Please design the panel that closes the left flank of the robot's hull. Coordinates: x forward from the hull's middle, y left, z up from the track pivots.

It fixes to the chassis plate, outer face y = 96, which has M4 threads at (x, z) = (140, 102), (−143, 180), (143, 272) and (−143, 272). The plate is open between x = ±130 from z = 118 to 266, with electronics behind that need air; its top edge lies at z = 290. Nose and tail shells have their flanks at y = 100, and from z = 214 up they begin at x = ±215. A skirt ends below at z = 87.7; a roof piece with its outer face at y = 146 starts at z = 325.3.

Struts swing outside the plate: their tails, y = 113 to 139, reach in to x = ±157 and up to z = 200; beyond x = ±220, below z = 170, they need everything out to y = 157. Their leads enter the plate at x = ±203, z = 250, and each makes a 30 mm loop outside it. A 24 mm charge socket goes at x = 60, z = 250. The crawlers swing past outside the panel, from y = 150 outward and up to 305 mm from their pivots at x = ±303, z = 0; panel and socket must stay clear of them.

Dusty indoor air, knocks from handling. Five a year.

A hollow bulge with inner walls, five times a year, is a job for nylon powder printing: PA12, 3 mm walls, painted. No tool has to draw out of it.

The outside stands at y = 146, flush with the roof piece. The lower corners are cut away ahead of x = 157 and behind x = −175, up to z = 204 and 190, for the struts. The rear strut's tail also reaches a little way into the hollow, where it passes 4 mm from the skin. Above the cut-outs the panel runs on over the nose and tail shells, and its hollow holds the lead loops.

Those open ends would let dirt reach the electronics through the chassis opening. Two 2 mm walls at x = ±150 shut off the middle, and 2 mm ceilings at z = 288 close the space above the loops. The middle breathes through one 78 × 10 mm slot, low on the panel.

Four tapered bosses reach the chassis plate, so long countersunk M4 screws clamp solid material and do not bend the skin. The socket's hole is 24.5 mm.

The part in build123d (millimetres):

```python
"""Left side panel."""

import functools
import math
from build123d import *

CLEAR = {3: 3.4, 4: 4.5, 5: 5.5, 6: 6.6, 8: 9}  # ISO 273 medium
SINK = 2.24  # ISO 10642 head over thread diameter
PLATE_Y, PLATE_T = 90, 6
FACE_Y = PLATE_Y + PLATE_T
DECK_Z = 290
WALL = 3
HULL_Y, SIDE_Y = 100, 146
SEAM = 0.3
WAIST_Z, ROOF_Z = 88, 325
SHELL_EDGE = 215
SIDE_ROWS = [(WAIST_Z, -243, 226, 258), (206, -240, 219, 253), (260, -234, 211, 243), (ROOF_Z, -219, 200, 225)]  # height, rear, front at the side and at the hull
SIDE_R = 15
FRONT_CUT, REAR_CUT = (157, 204), (-175, 190)
VENT = (-10, 106, 78, 10)  # middle, length, height
BULKHEAD_X, BULKHEAD_T = 149, 2  # walls and ceilings in panels and skirts that shut the hull off from the cut-outs
SIDE_SCREWS = [(140, 102), (-143, 180), (143, 272), (-143, 272)]
SOCKET_AT, SOCKET_D = (60, 250), (24, 41)  # x and z, outside the crawlers' sweep; diameters of thread and bezel


def sind(a):
    return math.sin(math.radians(a))


def cosd(a):
    return math.cos(math.radians(a))


UP = (Align.CENTER, Align.CENTER, Align.MIN)
CUT = Mode.SUBTRACT


def outline(points, plane=Plane.XY):
    """A face through (x, y) or (x, y, corner radius)."""
    spots, ends = [Vector(p[0], p[1]) for p in points], []
    for k, p in enumerate(points):
        here, r = spots[k], p[2] if len(p) > 2 else 0
        a, b = (spots[k - 1] - here).normalized(), (spots[(k + 1) % len(spots)] - here).normalized()
        half = a.get_angle(b) / 2
        run = r * cosd(half) / sind(half)
        ends.append((here + a * run, here + (a + b).normalized() * (r / sind(half) - r) if r else None, here + b * run))
    edges = []
    for (start, middle, end), following in zip(ends, ends[1:] + ends[:1]):
        if middle is not None:
            edges.append(Edge.make_three_point_arc(start, middle, end))
        if (following[0] - end).length > 1e-6:
            edges.append(Edge.make_line(end, following[0]))
    face = Face(Wire(edges))
    return plane * (face if face.normal_at().Z > 0 else -face)


def box_of(x0, x1, y0, y1, r=0):
    return [(x0, y0, r), (x1, y0, r), (x1, y1, r), (x0, y1, r)]


def side_plane(y):
    """X and Z at that y; its normal points to -y."""
    return Plane.XZ.offset(-y)


@functools.cache
def sunk(m, depth):
    """A countersunk clearance hole down from the origin, for ISO 10642."""
    head, shank = SINK * m / 2, CLEAR[m] / 2
    return Solid.revolve(outline([(0, 1), (head, 1), (head, 0), (shank, shank - head), (shank, -depth), (0, -depth)], Plane.XZ), 360, Axis.Z)


def facing(point, way):
    """The place at point whose Z looks along way."""
    return Location(Plane(point, z_dir=way))


def across(points):
    """A sketch in the middle plane, to cut or keep across the whole width."""
    return outline(points, Plane.XZ)


def side_plan(z, rear, front, root, inset=0, y=SIDE_Y):
    """The bulge of the left flank at height z, run on into the hull."""
    lean = (root - front) / (SIDE_Y - HULL_Y)
    front -= inset * math.hypot(1, lean) - inset * lean
    y, deep, r = y - inset, HULL_Y - 40, SIDE_R - inset
    return outline([(rear + inset, deep, r), (front + lean * (y - deep), deep, r), (front, y, r), (rear + inset, y, r)], Plane.XY.offset(z))


def left_flank(spots, y):
    return [facing((x, y, z), (0, 1, 0)) for x, z in spots]


def bulkheads(low, high, r=0):
    """The middle sections of the two walls between chassis and left flank."""
    y0, y1 = FACE_Y + SEAM, SIDE_Y - 1
    return [outline([(y0, low), (y1, low, r), (y1, high), (y0, high)], Plane.YZ.offset(i * (BULKHEAD_X + BULKHEAD_T / 2))) for i in (-1, 1)]


@functools.cache
def side_panel_body():
    """The left panel."""
    x, z, length, high = VENT
    ceilings = lambda end, y0, y1: [outline(box_of(*sorted((i * (BULKHEAD_X + 1), i * end)), y0, y1), Plane.XY.offset(DECK_Z - BULKHEAD_T)) for i in (-1, 1)]
    with BuildPart() as room:
        loft([side_plan(*row, WALL) for row in SIDE_ROWS])
        for ceiling in ceilings(400, 0, SIDE_Y):
            extrude(ceiling, BULKHEAD_T, mode=CUT)
    with BuildPart() as panel:
        loft([side_plan(*row) for row in SIDE_ROWS])
        add(room.part, mode=CUT)
        split(bisect_by=side_plane(HULL_Y + SEAM), keep=Keep.BOTTOM)
        for ceiling in ceilings(SHELL_EDGE - SEAM, FACE_Y + SEAM, HULL_Y + 1):
            extrude(ceiling, BULKHEAD_T)
        extrude(across(box_of(FRONT_CUT[0], 400, 0, FRONT_CUT[1], 8)), SIDE_Y + 1, both=True, mode=CUT)
        extrude(across(box_of(-400, REAR_CUT[0], 0, REAR_CUT[1], 8)), SIDE_Y + 1, both=True, mode=CUT)
        extrude(across(box_of(x - length / 2, x + length / 2, z - high / 2, z + high / 2, 3)), SIDE_Y + 1, both=True, mode=CUT)
        for wall in bulkheads(WAIST_Z, ROOF_Z):
            extrude(wall, BULKHEAD_T / 2, both=True)
        with Locations(*left_flank(SIDE_SCREWS, FACE_Y)):
            Cone(5.5, 7, SIDE_Y - FACE_Y - 1, align=UP)  # bosses that stand on the chassis
        with Locations(*left_flank(SIDE_SCREWS, SIDE_Y)):
            add(sunk(4, SIDE_Y - FACE_Y), mode=CUT)
    return panel.part


with BuildPart() as panel:
    add(side_panel_body())
    with Locations(*left_flank([SOCKET_AT], SIDE_Y)):
        Cylinder((SOCKET_D[0] + 0.5) / 2, 2 * WALL + 1, mode=CUT)

result = panel.part
```
